Hold at least 2 litres of water or 50/50 glycol, from -15 to +35 °C and open to the air, on the deck of a bench chiller built 1,500 times a year. From the filler's axis and the underside, the mouth is 193 mm up and takes a 63 mm bottle cap with a 14 mm skirt, above a fill well whose floor is 170 mm up; the full mark is at 144.5 mm. Welded-on fittings need a 16 mm hole in the floor 43.5 mm left and 7 mm forward, a 16 mm hole in the left wall 35 mm forward and 29 mm up, and a 6 mm hole in the front wall 31.5 mm right and 103 mm up, each with a flat 6 mm land round it; the body and 6 mm of foam round it have 77 mm to the deck's rim on the right and 93 mm to an insulated evaporator behind.

A closed tank with a narrow neck suits blow moulding, which makes it in one piece, with no lid to weld on. HDPE withstands glycol and stays tough at -15 °C, and fittings can be welded to it.

- The body is 136 × 152 × 156 mm with 3 mm walls. Inside, 130 × 146 mm by 141.5 mm deep, less the corners, gives 2.65 L at the mark.
- Above the mark 8.5 mm stays free. Warming by 50 K adds about 2.65 × 0.0005 × 50 = 0.07 L, or 3.5 mm.
- Upright corners have a 20 mm radius and the top and bottom edges 10 mm, so the wall does not thin sharply there. The floor fitting's 28 mm land still lies on the flat.
- The neck rises 37 mm above the shoulder, which holds the cap's skirt 9 mm above the well's floor. Its thread is moulded in, and its 57 mm bore is easy to pour into.
- The three holes are drilled afterwards, so the mould needs no side cores.

CAD program (CadQuery, mm):

```python
"""Reservoir."""

import cadquery as cq

EVAPORATOR = cq.Vector(30, 433, 371)
EVAPORATOR_PORTS = (40, 120)
LOW_Z = EVAPORATOR.z - EVAPORATOR_PORTS[1] / 2
DECK_Z = 276
FOAM = 6
TANK, TANK_SIZE = cq.Vector(17.5, 297, DECK_Z + FOAM), (136, 152, 156)
TANK_R, TANK_EDGE, TANK_WALL = 20, 10, 3
NECK_D = 63
NECK_TOP = 193
HOSE = 16
SMALL_HOSE = 6
PUMP = cq.Vector(-26, 290, 126)

TANK_OUTLET = cq.Vector(PUMP.x, PUMP.y, TANK.z)
TANK_INLET = cq.Vector(TANK.x - TANK_SIZE[0] / 2, 262, LOW_Z)
SIGHT_BARB = cq.Vector(49, TANK.y - TANK_SIZE[1] / 2, 385)


def hole(plane, place, d):
    return cq.Workplane(plane, origin=place - TANK).circle(d / 2).extrude(6, both=True)


def tank_form(inset=0):
    w, d, h = (size - 2 * inset for size in TANK_SIZE)
    top = inset + h
    return (
        cq.Workplane("XY", origin=(0, 0, inset))
        .box(w, d, h, centered=(True, True, False))
        .edges("|Z")
        .fillet(TANK_R - inset)
        .faces("<Z or >Z")
        .edges()
        .fillet(TANK_EDGE - inset)
        .union(
            cq.Workplane("XY", origin=(0, 0, top))
            .circle(NECK_D / 2 - inset)
            .extrude(NECK_TOP - top)
        )
        .edges("%CIRCLE")
        .edges(cq.selectors.NearestToPointSelector((0, 0, top)))
        .fillet(3 + inset)
    )


result = (
    tank_form()
    .cut(tank_form(TANK_WALL))
    .cut(hole("XY", TANK_OUTLET, HOSE))
    .cut(hole("YZ", TANK_INLET, HOSE))
    .cut(hole("XZ", SIGHT_BARB, SMALL_HOSE))
)
```
